- Carries the roller that tensions a robot's elbow belt, inside the upper arm. 150 a year.
- Datum: the arm's middle plane.
- The arm's two side plates have inner faces 84 mm apart. Each has a 5.5 mm slot, and the axle is clamped in both wherever the elbow belt is tight.
- Roller: 12 mm bore, free to turn, centred 4.85 mm to one side of the middle. The hub that must be held endwise is 12.8 mm long.
- Roller load: 230 N.
- On each side another belt, 9 mm wide, runs past, centred 18.5 mm from the middle. At the closest setting its teeth are 5.1 mm from the axle's centre line. They must not touch.
- The roller goes on from an end.

The roller needs a 12 mm journal, but a 6 mm radius would foul belts that pass 5.1 mm from the centre. So the axle is 11.92 mm in diameter and necked to 9 mm where they run, from 13.5 to 23.5 mm each side of the middle. That leaves 0.6 mm at the closest setting. The slots run on 7 mm past it, into those belts, but there the elbow belt would hang slack: never clamp the axle there.

The necks are the weakest place. The nearer end plate carries 128 N, and at the neck's inner end, 28.5 mm away, the moment is 3.7 N m, or 51 MPa. Free-cutting steel takes this easily. It is turned from bright bar, then ground for the roller and blackened.

Two circlip grooves with inner faces 12.9 mm apart keep the roller in its lane, off centre.

The axle is 84 mm long, so both ends sit flat on the plates. Each end has an M5 thread, 12 mm deep, for a screw through the slot: loosen two screws, slide the axle, tighten.

The model, in build123d:

```python
"""Idler axle."""

from collections import namedtuple
from build123d import *

THREAD = {2: 0.4, 3: 0.5, 4: 0.7, 5: 0.8, 6: 1}  # ISO metric coarse pitches
LEAD_IN = 0.5
SIDE_T = 3
UPPER_HALF = 45
Idler = namedtuple("Idler", "stud roller d length recess journal foot body screw thread")  # body: from the link's side to the roller
UPPER_IDLER = Idler("Middle stud", "Idler roller", 32, 9.6, 20, 12, 16, 18.5, 5, 12)
ROLLER_RECESS, ROLLER_FLOAT, ROLLER_PLAY = 2.2, 0.2, 0.08
DOWN = (Align.CENTER, Align.CENTER, Align.MAX)
FLIP = Rot(180, 0, 0)
AXLE = (0, 0)
UPPER_IN = UPPER_HALF - SIDE_T


def on(points, z=0):
    return [Pos(x, y, z) for x, y in points]


def under(points, z=0):
    return [Pos(x, y, z) * FLIP for x, y in points]


def bore(places, d, depth):
    with Locations(*places):
        Cylinder(d / 2, depth, align=DOWN, mode=Mode.SUBTRACT)


def tap(places, size, depth):
    """Blind tapped holes, drilled three pitches deeper than the thread."""
    bore(places, size, depth)
    bore(places, size - THREAD[size], depth + 3 * THREAD[size])


def half_section(*points):
    """The half section of a turned piece from (diameter, z) corners; a third number chamfers that corner."""
    plain, out = [Vector(p[0] / 2, 0, p[1]) for p in points], []
    for k, p in enumerate(points):
        out += [plain[k] + (plain[j % len(plain)] - plain[k]).normalized() * p[2] for j in (k - 1, k + 1)] if len(p) > 2 else [plain[k]]
    return Face(Wire.make_polygon(out))


CIRCLIP = {8: (7.6, 0.8, 3.2), 12: (11.5, 1, 3.3), 15: (14.3, 1, 3.6)}  # DIN 471: groove, thickness, lug
ELBOW_BELT_Z = -4.85
ELBOW_ROLLER_HALF, AXLE_NECK = 8.6, (9, 13.5, 23.5)  # the axle is necked where the wrist belts pass
AXLE_CLIP_Z = ELBOW_ROLLER_HALF - ROLLER_RECESS + ROLLER_FLOAT / 4  # from the elbow belt's middle

d, (groove, t, _), (neck, start, end) = UPPER_IDLER.journal - ROLLER_PLAY, CIRCLIP[UPPER_IDLER.journal], AXLE_NECK
near, far = ELBOW_BELT_Z - AXLE_CLIP_Z, ELBOW_BELT_Z + AXLE_CLIP_Z
recesses = [(neck, -end, -start), (groove, near - t - 0.1, near), (groove, far, far + t + 0.1), (neck, start, end)]
with BuildPart() as axle:
    revolve(half_section((0, -UPPER_IN), (d, -UPPER_IN, LEAD_IN), *[p for floor, a, b in recesses for p in ((d, a), (floor, a), (floor, b), (d, b))],
                         (d, UPPER_IN, LEAD_IN), (0, UPPER_IN)), Axis.Z)
    tap(on([AXLE], UPPER_IN) + under([AXLE], -UPPER_IN), UPPER_IDLER.screw, UPPER_IDLER.thread)

result = axle.part
```
